- One of six equal segments that form the ring core of a power choke, in a converter that runs at 100 kHz.
- Between the segments lie insulating spacers, 1.5 mm thick, bonded on both sides.
- The choke needs about 30 µH with 24 turns, and carries peaks of 30 A. Flux at most 0.14 T, to limit heating.
- The winding is one layer of litz, 4 mm thick all round. All 24 turns must lie side by side in the bore.
- The wound ring stands in a pocket 33.4 mm wide, with 72.5 mm of height, and is then potted.
- Two chokes per charger: 48,000 segments a year.

At 100 kHz ferrite keeps the core's losses low, and 48,000 equal segments a year suit pressing and firing. The shape has no undercuts along the ring's axis.

The pocket leaves 64.5 mm for the bare ring's diameter and 25.4 mm for its width; I take 63 and 25. The bore is 38 mm. At the middle of the wire the circumference is π × 34 = 107 mm, or 4.4 mm for each of 24 turns.

That leaves a section of 12.5 × 25 mm, about 311 mm². Flux is 30 µH × 30 A / (24 × 311 mm²) = 0.12 T. The six gaps add up to 9 mm. With the field's spread at each gap counted, they give about 30 µH.

Each segment spans 60° less 0.75 mm at both ends, cut parallel to the neighbour's face, so the flat spacer fits. The four edges along the ring are rounded 1.5 mm, which protects the litz.

CAD program (FreeCAD, mm):

```python
"""Choke core. One segment of the ring."""

import math
import FreeCAD as App
import Part
from FreeCAD import Vector

RING_D = 63
RING_BORE = 38
RING_H = 25
RING_GAPS, RING_GAP = 6, 1.5
CORNER = 1.5


def rounded_profile(x0, x1, z0, z1, r):
    """Rectangle with rounded corners, on the XZ plane."""
    m = r * (1 - math.sqrt(0.5))  # from the sharp corner to the middle of the arc
    return Part.Face(Part.Wire([
        Part.LineSegment(Vector(x0 + r, 0, z0), Vector(x1 - r, 0, z0)).toShape(),
        Part.Arc(Vector(x1 - r, 0, z0), Vector(x1 - m, 0, z0 + m), Vector(x1, 0, z0 + r)).toShape(),
        Part.LineSegment(Vector(x1, 0, z0 + r), Vector(x1, 0, z1 - r)).toShape(),
        Part.Arc(Vector(x1, 0, z1 - r), Vector(x1 - m, 0, z1 - m), Vector(x1 - r, 0, z1)).toShape(),
        Part.LineSegment(Vector(x1 - r, 0, z1), Vector(x0 + r, 0, z1)).toShape(),
        Part.Arc(Vector(x0 + r, 0, z1), Vector(x0 + m, 0, z1 - m), Vector(x0, 0, z1 - r)).toShape(),
        Part.LineSegment(Vector(x0, 0, z1 - r), Vector(x0, 0, z0 + r)).toShape(),
        Part.Arc(Vector(x0, 0, z0 + r), Vector(x0 + m, 0, z0 + m), Vector(x0 + r, 0, z0)).toShape(),
    ]))


profile = rounded_profile(RING_BORE / 2, RING_D / 2, -RING_H / 2, RING_H / 2, CORNER)
part = profile.revolve(Vector(0, 0, 0), Vector(0, 0, 1), 360 / RING_GAPS)

gap = Part.makeBox(2 * RING_D, RING_GAP, 2 * RING_H, Vector(-RING_D, -RING_GAP / 2, -RING_H))
part = part.cut(gap)
part = part.cut(gap.rotated(Vector(0, 0, 0), Vector(0, 0, 1), 360 / RING_GAPS))

result = part
Part.show(result)
```
